The underside of a 300 g indoor floor robot (150,000 a year) closes its two body shells and carries the gearbox, and a 67 N pull on the body may pass through it. From a datum on the floor midway between the wheels (x left, y back, z up), the wheels' rims and tyres fill x = ±29 to ±34, 40 mm across at z = 20; 5.5 mm shell bosses end at (±41.2, −18, 27) and (±41.2, 11, 27) for 2.6 screws, and gearbox feet at (±25, −23, 7) and (±25, 12.5, 7) for 2.2 screws. A 29 mm speaker faces down at (0, 11, 5.5), with clamp screws at (±17.6, 12.5, 10.3); switch screws lie at (41.2, −11, 12) and (41.2, 4, 12), its knob reaching z = 3; skids sit at y = −33 (2.6 stem) and 29.5 (4.8 plunger); the shells' edge, 1.05 thick, lies at z = 9 in front, 28.5 beside the wheels and 8.5 behind. The underside also bears the robot's nose, an ovoid with half axes of 12.5, 8.5 and 7 mm in x, y and z about (0, −32.5, 8.5), cut off level at z = 3.2 below; the front shell is notched around it, 0.15 mm clear.

One moulding has to locate the shells, gearbox, speaker, switch and skids, so it is injection moulded in ABS with 2.2 mm walls, and everything stands on its floor along one draw. The floor lies at z = 3, clear of the ground.

The nose grows out of the front wall. Left solid, it would be about 5 mm thick with the wall behind it, over twice the other walls, so its face would sink and it would hold up the cooling. So a slot is cored up into it from below, 1.2 mm wide in y about y = −38.4, 10 mm long in x and up to z = 10. That leaves about 2 mm before and behind the slot in the middle. Beside its ends and behind its foot up to about 3.6 mm remains, so the first mouldings are to be looked at for sink there.

The rim carries an upright lip, 1.5 mm high, whose face lies 1.2 mm under the skin. That leaves 0.15 mm to the shells' edge. Four wells rise to z = 27, so short screws from below reach the shell bosses with their heads sunk. The gearbox screws sit in shallow recesses in the same way.

The wheel openings are 6.8 x 32 mm: 0.5 mm clear of the wheel inside and 1.3 mm outside. Under the speaker are 37 holes of 2.5 mm. The switch's knob ends level with the floor, in a dish for a fingertip, so it cannot catch on the ground.

CAD program (CadQuery, mm):

```python
"""Base."""

import math
import cadquery as cq

WALL, THIN, RIB, DRAFT = 2.2, 1.6, 1.2, 0.6
SLOPE = math.tan(math.radians(DRAFT))
LAP = 1.5
LIP = 1.2
GAP = 0.1
BURIED = 1.6  # bosses and ribs end this deep under the skin
BIG_CLEAR = 2.9
BIG_HEAD = 5.2
BOSS, PILOT, CLEAR, HEAD_ROOM = 4.6, 1.75, 2.4, 4.6  # for 2.2 thread-forming screws
LEAD = 0.3
FLOOR = 3
TORSO = [(FLOOR, 39.5, -33.5, 32.5, 0, 0.7, 0.7, 0.66), (5, 42.5, -37.5, 35.5, 0, 0.7, 0.7, 0.66), (15, 44, -39.3, 36, 0, 0.7, 0.7, 0.66),
         (27, 43.5, -38.5, 35, 0, 0.7, 0.7, 0.66), (45, 38.5, -31.5, 26, 0, 0.72, 0.66, 0.66), (60, 34.5, -25.5, 21, 0, 0.76, 0.66, 0.66),
         (75, 31.5, -20.5, 18.5, 0, 0.76, 0.66, 0.66), (88, 31, -19.5, 18, 0, 0.76, 0.66, 0.66)]
POD = [(FLOOR, 9.5, -28, 17, -3, 0.75, 0.75, 0.68, 37), (5, 11.5, -30.5, 20, -3, 0.75, 0.75, 0.68, 37), (21, 12.5, -32, 21.5, -3, 0.75, 0.75, 0.68, 37),
       (33, 13, -29, 21, -3, 0.72, 0.72, 0.68, 37), (39, 13, -23.5, 17, -3, 0.68, 0.68, 0.65, 33), (44, 11.5, -17, 12, -3, 0.62, 0.62, 0.62, 29),
       (48, 7, -8, 6, -1, 0.56, 0.56, 0.56, 24)]
SKIRT = [(0, -38, 9), (17, -37, 10.5), (27, -34, 13), (35, -31, 16.5), (42, -29, 20), (47, -23, 24.5), (49, -13, 27.5), (50, 0, 28.5),
         (48, 14, 26), (40, 24, 18), (27, 30, 10), (14, 34, 8.5), (0, 35, 8.5)]  # the skirt's rim, front to back
SKIRT_TOP = max(z for x, y, z in SKIRT)
NOSE_AT, NOSE = (0, -32.5, 8.5), (12.5, 8.5, 7)
NOSE_SLOT, NOSE_SLOT_Y, NOSE_SLOT_TOP = (10, 1.2), -38.4, 10  # leaves about 2 before and behind it
POD_SCREW_X, POD_SCREW_Y, POD_SCREW_Z = 41.2, {-1: -18, 1: 11}, 27
TRACK = 64
TYRE_W = 4
SKID_STEM = 2.6
SKID_GRIP = 3.4
SKID_AT = (0, -33, FLOOR)
TAIL_Y = 29.5
TAIL_D = 4.8
TAIL_SPRING_Z = (3.9, 8.1)
TAIL_TOP = TAIL_SPRING_Z[1] + RIB
SPEAKER_Y = 11
SPEAKER_D = 29
SPEAKER_Z = 5.5
SPEAKER_H = 4.8
CLAMP_X = 17.6
CLAMP_Y = 12.5
SOUND_HOLE, SOUND_PITCH = 2.5, 3.8
SWITCH_AT, SWITCH_EARS, SWITCH_THROW = (41.2, -3.5, 12), 15, 3
FOOT_X = 25
FOOT_Y = (-23, 12.5)
FOOT_Z = 7
UP = (0, 0, 1)
DOWN = (0, 0, -1)


def block(x0, x1, y0, y1, z0, z1):
    return cq.Solid.makeBox(abs(x1 - x0), abs(y1 - y0), abs(z1 - z0), cq.Vector(min(x0, x1), min(y0, y1), min(z0, z1)))


def peg(start, way, d, length, draft=DRAFT):
    """A boss or a core pin, d across at its start, that widens along its way by the draft."""
    start, way = cq.Vector(start), cq.Vector(way)
    if not draft:
        return cq.Solid.makeCylinder(d / 2, length, start, way)
    return cq.Solid.makeCone(d / 2, d / 2 + length * math.tan(math.radians(draft)), length, start, way)


def hole(mouth, way, d, depth):
    """A core pin that narrows along its way by the draft, and is d across at half its depth."""
    return peg(cq.Vector(mouth) + cq.Vector(way) * depth, cq.Vector(way) * -1, d - depth * SLOPE, depth)


def funnel(mouth, way, d, size=LEAD):
    """The lead-in of a hole."""
    return cq.Solid.makeCone(d / 2 + size, d / 2 - GAP, size + GAP, cq.Vector(mouth), cq.Vector(way))


def faired(rows):
    """Close rows on a fair curve: the corners between the given rows are cut again and again."""
    for _ in range(6):
        cuts = [[a + (b - a) * t for a, b in zip(p, q)] for p, q in zip(rows, rows[1:]) for t in (0.25, 0.75)]
        rows = [rows[0], *cuts[1:-1], rows[-1]]
    return rows


def section(z, half, front, back, widest, flank, face, rear, middle=0):
    """One level of a body: two curves from the back to the front, and their mirror images."""
    quarters = [[(0, back), (rear * half, back), (half, widest + rear * (back - widest)), (half, widest)],
                [(half, widest), (half, widest + flank * (front - widest)), (face * half, front), (0, front)]]
    side = cq.Wire.assembleEdges([cq.Edge.makeBezier([cq.Vector(x, y, z) for x, y in poles]) for poles in quarters])
    points = [side.positionAt(k / 12) for k in range(13)]
    points += [cq.Vector(-p.x, p.y, z) for p in points[-2:0:-1]]
    start = 19 if middle else 0  # a body beside the middle closes on its inner side
    points = [p + cq.Vector(middle, 0, 0) for p in points[start:] + points[:start]]
    return cq.Wire.assembleEdges([cq.Edge.makeSpline(points, periodic=True, parameters=list(range(25)))])


def lofted(rows, depth=0.0, count=24):
    """The smooth solid through the rows, or the one that lies so deep under its skin."""
    fine = faired(rows)
    low, high = fine[0][0], fine[-1][0]
    run = [0]
    for a, b in zip(fine, fine[1:]):
        run.append(run[-1] + math.dist(a[:3], b[:3]))
    sections = []
    for k in range(count):
        reach = run[-1] * k / (count - 1) + 1e-9
        row = fine[sum(r <= reach for r in run) - 1]
        if depth:
            z = low + depth + (row[0] - low) * (1 - 2 * depth / (high - low))
            near = [(r, math.sqrt(max(depth**2 - (r[0] - z) ** 2, 0))) for r in fine if abs(r[0] - z) <= depth + 1e-6]
            row = [z, min(r[1] - d for r, d in near), max(r[2] + d for r, d in near), min(r[3] - d for r, d in near), *row[4:]]
        sections.append(section(*row))
    return cq.Solid.makeLoft(sections)


def ovoid(centre, radii):
    x, y, z = radii
    ball = cq.Solid.makeSphere(1, angleDegrees1=-90).rotate(cq.Vector(0, 0, 0), cq.Vector(0, 0, 1), 90)
    return ball.transformGeometry(cq.Matrix([[x, 0, 0, centre[0]], [0, y, 0, centre[1]], [0, 0, z, centre[2]]]))


def bell(depth=0.0):
    """The torso with its two wheel pods."""
    pod = lofted(POD, depth)
    return lofted(TORSO, depth).fuse(pod, pod.mirror("YZ"))


def skirt_rim(span):
    """The ring-shaped face through the skirt's rim."""
    rim = SKIRT + [(-x, y, z) for x, y, z in SKIRT[-2:0:-1]]
    rings = [cq.Edge.makeSpline([cq.Vector(x * k, y * k, z) for x, y, z in rim], periodic=True, parameters=list(range(len(rim) + 1))) for k in span]
    return cq.Face.makeRuledSurface(*rings)


POD_SCREWS = [(s * POD_SCREW_X, y) for y in POD_SCREW_Y.values() for s in (1, -1)]
FOOT_SCREWS = [(s * FOOT_X, y) for y in FOOT_Y for s in (1, -1)]
CLAMP_SCREWS = [(s * CLAMP_X, CLAMP_Y, SPEAKER_Z + SPEAKER_H) for s in (1, -1)]
SWITCH_SCREWS = [(SWITCH_AT[0], SWITCH_AT[1] + s * SWITCH_EARS / 2, SWITCH_AT[2]) for s in (1, -1)]


def nose():
    return ovoid(NOSE_AT, NOSE).intersect(block(-20, 20, -50, -28, FLOOR + 0.2, 30))


def base_bosses():
    """All that stands on the floor of the base"""
    root = FLOOR + BURIED
    inside = bell(BURIED)
    # Seat of the speaker
    bosses = (
        cq.Workplane(origin=(0, SPEAKER_Y, root))
        .circle(SPEAKER_D / 2 + 0.15 + RIB)
        .circle(SPEAKER_D / 2 - 1.2)
        .extrude(2.8)
    )
    # Wells for the screws of the shells and of the gearbox
    for x, y in POD_SCREWS:
        bosses = bosses.union(peg((x, y, POD_SCREW_Z), DOWN, BIG_HEAD + 2, POD_SCREW_Z - root))
        toward = cq.Vector(math.copysign(2.6, x), math.copysign(0.9, y), 0)
        tie = peg(cq.Vector(x, y, POD_SCREW_Z - 2) + toward * 1.35, DOWN, 4.2, POD_SCREW_Z - 2 - root)
        bosses = bosses.union(tie.intersect(inside))  # ties it to the wall
    for x, y in FOOT_SCREWS:
        bosses = bosses.union(peg((x, y, FOOT_Z), DOWN, HEAD_ROOM + 2.2, FOOT_Z - root, 0))
    # Bosses of the speaker's clamp and of the switch, the latter tied to the wells
    for top in CLAMP_SCREWS + SWITCH_SCREWS:
        bosses = bosses.union(peg(top, DOWN, BOSS, top[2] - root))
    for (x, y, z), well in zip(SWITCH_SCREWS, (POD_SCREW_Y[1], POD_SCREW_Y[-1])):
        bosses = bosses.union(block(x - 1.3, x + 1.3, y, well, root, root + 3.5))
    # Socket of the front skid, and well of the rear one
    return (
        bosses
        .union(peg((0, SKID_AT[1], FLOOR + SKID_GRIP), DOWN, SKID_STEM + 2, FLOOR + SKID_GRIP - root, 0))
        .union(peg((0, TAIL_Y, TAIL_TOP), DOWN, TAIL_D + 3, TAIL_TOP - root))
        .union(block(-2.5, 2.5, TAIL_Y, 36, root, TAIL_TOP).intersect(inside))
    )


def base_holes():
    # Sound holes, and openings for the wheels and the switch
    holes = cq.Workplane(origin=(0, SPEAKER_Y, FLOOR - 1)).circle(SOUND_HOLE / 2).extrude(WALL + 1.2)
    for ring in (1, 2, 3):
        holes = holes.union(
            cq.Workplane(origin=(0, SPEAKER_Y, FLOOR - 1))
            .polarArray(ring * SOUND_PITCH, 0, 360, ring * 6)
            .circle(SOUND_HOLE / 2)
            .extrude(WALL + 1.2)
        )
    holes = holes.union(
        cq.Workplane(origin=(0, 0, FLOOR - 1))
        .pushPoints([(TRACK / 2 - 0.1, 0), (0.1 - TRACK / 2, 0)])
        .rect(TYRE_W + 2.8, 32)
        .extrude(WALL + 1.2)
        .edges("|Z")
        .fillet(1.5)
    )
    # Slot that cores the nose from below, so that its face doesn't sink
    holes = holes.union(
        cq.Workplane(origin=(0, NOSE_SLOT_Y, FLOOR))
        .slot2D(*NOSE_SLOT)
        .extrude(NOSE_SLOT_TOP - FLOOR, taper=DRAFT)
    )
    # The switch's knob ends flush with the floor, in a dish for the fingertip
    dish = cq.Sketch().rect(4.8, SWITCH_THROW + 10).vertices().fillet(1)
    slot = cq.Sketch().rect(4.4, SWITCH_THROW + 4.6).vertices().fillet(1)
    holes = holes.union(
        cq.Workplane(origin=(SWITCH_AT[0], SWITCH_AT[1], FLOOR - 0.5))
        .placeSketch(dish, slot.moved(cq.Location(cq.Vector(0, 0, WALL + 0.7))))
        .loft()
    )
    pins = []
    for x, y in POD_SCREWS:
        pins += [peg((x, y, POD_SCREW_Z - WALL), DOWN, BIG_HEAD, POD_SCREW_Z), peg((x, y, POD_SCREW_Z - 3), UP, BIG_CLEAR, 4, 0)]
    for x, y in FOOT_SCREWS:
        pins += [peg((x, y, FOOT_Z - THIN), DOWN, HEAD_ROOM, 3, 0), peg((x, y, FLOOR), UP, CLEAR, 6, 0)]
    pins += [hole(top, DOWN, PILOT, top[2] - FLOOR - RIB) for top in CLAMP_SCREWS + SWITCH_SCREWS]
    pins += [peg((0, SKID_AT[1], 0), UP, SKID_STEM + GAP, 8, 0), funnel(SKID_AT, UP, SKID_STEM + GAP), peg((0, SPEAKER_Y, SPEAKER_Z), UP, SPEAKER_D + 0.3, 5, 0)]
    pins += [peg((0, TAIL_Y, TAIL_SPRING_Z[1]), DOWN, TAIL_D + 0.2, 7), peg((0, TAIL_Y, FLOOR), UP, SKID_STEM + 0.2, TAIL_TOP, 0)]
    for pin in pins:
        holes = holes.union(pin)
    return holes


# The rim, with an upright lip inside the shells
lip_foot = skirt_rim((0.8, 1.2)).intersect(bell(LIP)).clean().translate(cq.Vector(0, 0, -1))
lip = cq.Compound.makeCompound([cq.Solid.extrudeLinear(face, cq.Vector(0, 0, LAP + 1)) for face in lip_foot.Faces()])
above_rim = cq.Solid.extrudeLinear(skirt_rim((0.7, 1.3)), cq.Vector(0, 0, 100)).cut(lip)

result = (
    cq.Workplane(obj=bell())
    .cut(above_rim)
    .cut(block(-60, 60, -60, 60, SKIRT_TOP + 2 * LAP, 100))
    .cut(bell(WALL))
    .union(nose().cut(lofted(TORSO, BURIED)))
    .union(base_bosses())
    .cut(base_holes())
)
```
